This weatherproof housing carries the overview camera of a bomb disposal robot on an 8 mm flatted tilt shaft, which turns it 90 degrees up and down with 3 N m. From the point where the shaft leaves the tilt unit's face (x forward, y outward, z up), the shaft is 11.5 mm long and the lens axis lies at y = 28, z = -10; the camera is 30 x 36 x 58 mm, its long edges rounded by 8 mm, with a 26 mm lens 16 mm long, and hangs on a removable rear cover at x = -43. A 33 x 2 mm glass window closes the front, a lamp with a 6 mm long M6 stud stands at y = 28, z = 16, and the pan unit's top lies 66 mm below the shaft. On it turns the round flange that carries the tilt unit, 44 mm across; its top is 60 mm below the shaft, and it reaches out to y = 4. Sixty a year.

Milling from 6061-T6 plate lets each wall be as thick as its task. The room is 32 x 40 mm, open at the back, so the camera slides in on its cover. The rim stops 0.8 mm short of the cover for a squeezed rubber gasket, and rounded corners in the room leave metal for four M3 threads.

The wall beside the tilt unit is 10 mm and starts 2 mm off its face, so the shaft gets 9.5 mm of bore. An M4 set screw from above presses on its flat. The top is 6 mm for the lamp's stud, the outer wall 6 and the floor 4.

The shaft's bore and the stud's thread both run through into the room, and fitted dry they would let rain reach the camera. Blind holes don't fit: the shaft ends 0.5 mm short of the room, and the stud level with its ceiling. So shaft and stud go in wet with silicone sealant, which also fills the space over the shaft's flat, and a dab of it closes the set screw's hole. It is a neutral-cure one, since the acid that other silicones give off can corrode the camera. What squeezes out into the 2 mm gap is wiped off, or it would glue the housing to the tilt unit.

The front is 8 mm thick. The window is glued into a recess 34.4 mm across and 5 deep, before a 24 mm opening.

A chin runs along the underside, 15 mm deep. Its farthest corner is 65 mm from the shaft, so it just clears the pan unit's top, by 1.3 mm, when it passes lowest at 41 degrees of tilt. Its inner side slopes, so that over the flange nothing reaches farther than 57 mm from the shaft.

The model, in build123d:

```python
"""Camera housing. The shaft leaves the tilt unit's face at (0, -18, 146), and outward is -y here."""

import math
from build123d import *

X, Y, Z = Vector(1, 0, 0), Vector(0, 1, 0), Vector(0, 0, 1)
STANDING = (Align.CENTER, Align.CENTER, Align.MIN)
CUT = Mode.SUBTRACT


def frame(at, axis=Z, across=None):
    """A place whose z points along axis."""
    across = across or (Y if abs(Vector(axis).X) > 0.9 else X)
    return Plane(origin=at, x_dir=across, z_dir=axis).location


def grid(xs, ys, zs):
    return [Vector(x, y, z) for x in xs for y in ys for z in zs]


def both(half, middle=0):
    return (middle - half, middle + half)


PITCH = {3: 0.5, 4: 0.7, 5: 0.8, 6: 1, 8: 1.25, 10: 1.5, 12: 1.75}
LEAD_IN = 0.5
SKIN_T = 1
SQUEEZED = 0.8
TILT_Z = 146
HEAD_CAMERA, CAMERA_CHIN = (-43, 42, -68, -20, 112, 162), (22, 15)
CAMERA_AXIS = Vector(0, -46, 136)
CAMERA_RIM = HEAD_CAMERA[0] + SQUEEZED * SKIN_T
CAMERA_BACK_SCREWS = grid([HEAD_CAMERA[0]], (-63.5, -24.5), (116.5, 157.5))


def block(x0, x1, y0, y1, z0, z1, radius=0, along=Axis.Z, mode=Mode.ADD):
    """A box between limits, with the edges along one axis rounded."""
    with BuildPart(mode=Mode.PRIVATE) as box:
        with Locations(((x0 + x1) / 2, (y0 + y1) / 2, (z0 + z1) / 2)):
            Box(abs(x1 - x0), abs(y1 - y0), abs(z1 - z0))
        if radius:
            fillet(box.edges().filter_by(along), radius)
    add(box.part, mode=mode)


def boss(points, way, d, length, mode=Mode.ADD):
    with Locations(*[frame(p, way) for p in points]):
        Cylinder(d / 2, length, align=STANDING, mode=mode)


def drill(points, way, d, depth):
    boss(points, way, d, depth, CUT)


def countersink(points, way, d, hole):
    with Locations(*[frame(p, way) for p in points]):
        Cone(d / 2, hole / 2, (d - hole) / 2, align=STANDING, mode=CUT)


def seat(points, way, d, depth):
    """A fitting bore with its lead-in."""
    drill(points, way, d, depth)
    countersink(points, way, d + 2 * LEAD_IN, d)


def tap(points, way, m, depth):
    """A blind thread, with the tap drill's run-out under it."""
    drill(points, way, m - PITCH[m], depth + 2 * PITCH[m])
    drill(points, way, m, depth)


def outline(plane, *corners):
    """A polygon of (x, y), or (x, y, corner radius)."""
    plain, bends = [Vector(*c[:2]) for c in corners], []
    for k, corner in enumerate(corners):
        a, b = ((n - plain[k]).normalized() for n in (plain[k - 1], plain[(k + 1) % len(plain)]))
        radius, half = (corner[2] if len(corner) > 2 else 0), math.radians(a.get_angle(b)) / 2
        bends.append((plain[k] + a * radius / math.tan(half), plain[k] + (a + b).normalized() * (radius / math.sin(half) - radius), plain[k] + b * radius / math.tan(half)))
    return closed(plane, bends)


def closed(plane, bends):
    with BuildSketch(plane, mode=Mode.PRIVATE) as sketch:
        with BuildLine():
            for k, (start, middle, end) in enumerate(bends):
                Line(bends[k - 1][2], start)
                if (end - start).length > 1e-6:
                    ThreePointArc(start, middle, end)
        make_face()
    return sketch.sketch


def camera_walls(x0, x1):
    block(x0, x1, *HEAD_CAMERA[2:], 6, Axis.X)
    block(x0, HEAD_CAMERA[1] - 8, *both(16, CAMERA_AXIS.Y), *both(20, CAMERA_AXIS.Z), 8.5, Axis.X, CUT)


_, front, _, inner, bottom, top = HEAD_CAMERA
width, drop = CAMERA_CHIN
_, y, z = CAMERA_AXIS
with BuildPart() as housing:
    extrude(outline(Plane.YZ.offset(CAMERA_RIM), (inner, z), (inner - width - 12, z), (inner - width - 12, bottom), (inner - width, bottom, 10.5),
                    (inner - width, bottom - drop, 3), (inner - 5, bottom - drop, 3), (inner, bottom + 2, 6)), front - CAMERA_RIM, X)
    camera_walls(CAMERA_RIM, front)
    seat([(front, y, z)], -X, 34.4, 5)
    drill([(front, y, z)], -X, 24, 8)
    drill([(0, inner, TILT_Z)], -Y, 8, 12)  # opens into the camera's room, as does the lamp's thread: shaft and stud are set in silicone
    drill([(0, inner - 5, top)], -Z, 4, top - TILT_Z)
    drill([(0, y, top)], -Z, 6, 6)
    tap(CAMERA_BACK_SCREWS, X, 3, 7.5)

result = housing.part
```
